Between a motor's brake and its encoder sits this part, which keeps the encoder, riding on the shaft's end, from turning, and keeps brake dust away from it. Take its front joint face as zero, and count angles anticlockwise as seen from the front. In front it centres in a 46 mm bore, with 6.5 mm of depth, sealed by a 1.5 mm O-ring, and it holds a lip seal of 20 x 35 x 7 round the shaft. Behind, at 8 mm, a cover with a 75 mm bore, and a 1.5 mm O-ring in a 79 mm rebate at its mouth, closes on it, held by four M3 on a 90 mm circle at 34° and its quarter turns. Two M4 on a 92 mm circle, at 140° and 320°, hold the part itself. The encoder's spring lands at 11 mm on two M3 points, 26.5 mm from the axis at 0° and 28.5 mm at 180°; its 28 mm nose reaches forward to 5 mm. Coolant reaches the outside. Loads are slight, and 6,000 are needed a year.

Two spigots, a seal bore and two posts on one thin plate suit a die casting in A380, turned from both sides so that its diameters run true.

The outline is 82 mm square, clipped on a 100 mm circle, which puts all six screws outside the 75 mm cover spigot and its seal. The front spigot is 6 long with 0.07 of play. Its O-ring groove leaves 1.2 mm for the 1.5 mm cord.

The lip seal's 35 mm bore runs from the spigot's tip to 1 mm behind the joint face. The floor ends at 3.5 mm, so 2.5 mm of metal backs the seal, and the encoder's nose clears it by 1.5 mm.

Two 7 mm posts rise from the floor to 11 mm. Their M3 threads are 8 deep and blind; the drill point stops about 1.2 mm short of the joint face, so no dust passes. The cover's M3 threads use the full 8 mm of plate.

CAD program (CadQuery, mm):

```python
"""Encoder base. z = 0 is the front joint face and z points forward, to the brake, so all that lies behind that face has a negative z."""

from math import radians, tan
import cadquery as cq

BASE_L = 8
STOCK = 0.5  # on every cast face that is machined
INNER_DRAFT = 2
BASE_BORE = 46
SPIGOT_L = 6
SPIGOT_PLAY = 0.07
GROOVE_W = 2
GROOVE_DEPTH = 1.2
GROOVE_FROM = 2
CHAMFER, LEAD_IN = 0.5, 1.2
PITCH = {3: 0.5, 4: 0.7, 5: 0.8, 6: 1, 8: 1.25}
CLEARANCE = {3: 3.4, 4: 4.5, 5: 5.5, 6: 6.6, 8: 9}
DRILL_POINT = 118


def lean(depth, angle):
    """How much a diameter changes over a drafted depth."""
    return 2 * depth * tan(radians(angle))


REAR_SEAL = (20, 35, 7)
ENCODER_SQUARE, ENCODER_CIRCLE = 82, 100
BASE_SCREW_ANGLE = 140
BASE_FLOOR = 3.5
BASE_ROOM_D = 70
BASE_HOLE = 26
COVER_SEAT = 75
COVER_SEAT_L = 3
POST_POINTS, POST_D, POST_THREAD = [(26.5, 0), (-28.5, 0)], 7, 8  # unequal, so that the encoder goes on one way only


def spin(outline):
    """Revolves an outline of diameters and heights about Z."""
    points = [(d / 2, z) for d, z in outline]
    return cq.Workplane("XZ").polyline(points).close().revolve(360, (0, 0, 0), (0, 1, 0))


def tube(inner, outer, z0, z1):
    return [(inner, z0), (outer, z0), (outer, z1), (inner, z1)]


def spigot(d, shoulder, way, length=SPIGOT_L):
    """From the tip's inner edge over the chamfer and the fit to the shoulder."""
    tip, d = shoulder + way * length, d - SPIGOT_PLAY
    return [(d - 2 * CHAMFER, tip), (d, tip - way * CHAMFER), (d, shoulder)]


def cord_groove(d, shoulder, way):
    return tube(d - 2 * GROOVE_DEPTH, d + 2, shoulder + way * GROOVE_FROM, shoulder + way * (GROOVE_FROM + GROOVE_W))


def mouth(d, face, way, length=LEAD_IN):
    """The lead-in of a bore that opens toward way."""
    return [(d + 2 * CHAMFER, face), (d, face - way * length)]


def tap_drill(d):
    return round(d - PITCH[d] + 0.001, 1)


def drill_depth(d, thread):
    return thread + 2 * PITCH[d]


def point_length(d):
    return d / 2 / tan(radians(DRILL_POINT / 2))


def tapped(d, thread):
    """A tapped hole that starts at z = 0 and goes toward +z."""
    drill, depth = tap_drill(d), drill_depth(d, thread)
    return spin([(0, 0), (d, 0), (d, thread), (drill, thread), (drill, depth), (0, depth + point_length(drill))])


BASE_END = -BASE_L - COVER_SEAT_L
SEAL_FLOOR = SPIGOT_L - REAR_SEAL[2]

# Drafted flange, with both joint faces machined
clipped_square = (
    cq.Sketch()
    .rect(ENCODER_SQUARE, ENCODER_SQUARE)
    .circle(ENCODER_CIRCLE / 2, mode="i")
    .vertices()
    .fillet(1)
)
base = (
    cq.Workplane("XY", origin=(0, 0, -BASE_L - STOCK))
    .placeSketch(clipped_square)
    .extrude(BASE_L + 2 * STOCK, taper=INNER_DRAFT)
    .intersect(cq.Workplane("XY").circle(ENCODER_CIRCLE / 2 + 1).extrude(-BASE_L))
)

# Front spigot with its cord groove, and the cover seat
spigots = spin([
    (0, SPIGOT_L),
    *spigot(BASE_BORE, 0, 1),
    *reversed(spigot(COVER_SEAT, -BASE_L, -1, COVER_SEAT_L)),
    (0, BASE_END),
])
base = base.union(spigots).cut(spin(cord_groove(BASE_BORE, 0, 1)))

# Encoder room, shaft hole and seal bore
tail, floor = BASE_END - STOCK, SEAL_FLOOR + STOCK
room = (
    spin([(0, tail), (BASE_ROOM_D, tail), (BASE_ROOM_D - 1, -BASE_FLOOR), (0, -BASE_FLOOR)])
    .faces(">Z")
    .edges()
    .fillet(1)
)
shaft_hole = spin([(0, -BASE_FLOOR), (BASE_HOLE, -BASE_FLOOR), (BASE_HOLE + 0.4, floor), (0, floor)])
seal_bore = spin([*mouth(REAR_SEAL[1], SPIGOT_L, 1), (REAR_SEAL[1], SEAL_FLOOR), (0, SEAL_FLOOR), (0, SPIGOT_L)])
base = base.cut(room).cut(shaft_hole).cut(seal_bore)

# Encoder posts
posts = (
    cq.Workplane("XY", origin=(0, 0, BASE_END))
    .pushPoints(POST_POINTS)
    .circle((POST_D + lean(STOCK, INNER_DRAFT)) / 2)
    .extrude(-BASE_END - BASE_FLOOR + 1, taper=-INNER_DRAFT)
)
base = base.union(posts)
for x, y in POST_POINTS:
    base = base.cut(tapped(3, POST_THREAD).translate((x, y, BASE_END)))

# Screw holes
base_screws = (
    cq.Workplane("XY")
    .polarArray(46, BASE_SCREW_ANGLE, 360, 2)
    .circle(CLEARANCE[4] / 2)
    .extrude(-BASE_L - 1)
)
cover_screws = cq.Workplane("XY").polarArray(45, 34, 360, 4).circle(3 / 2).extrude(-BASE_L - 1)  # M3, through

result = base.cut(base_screws).cut(cover_screws)
```
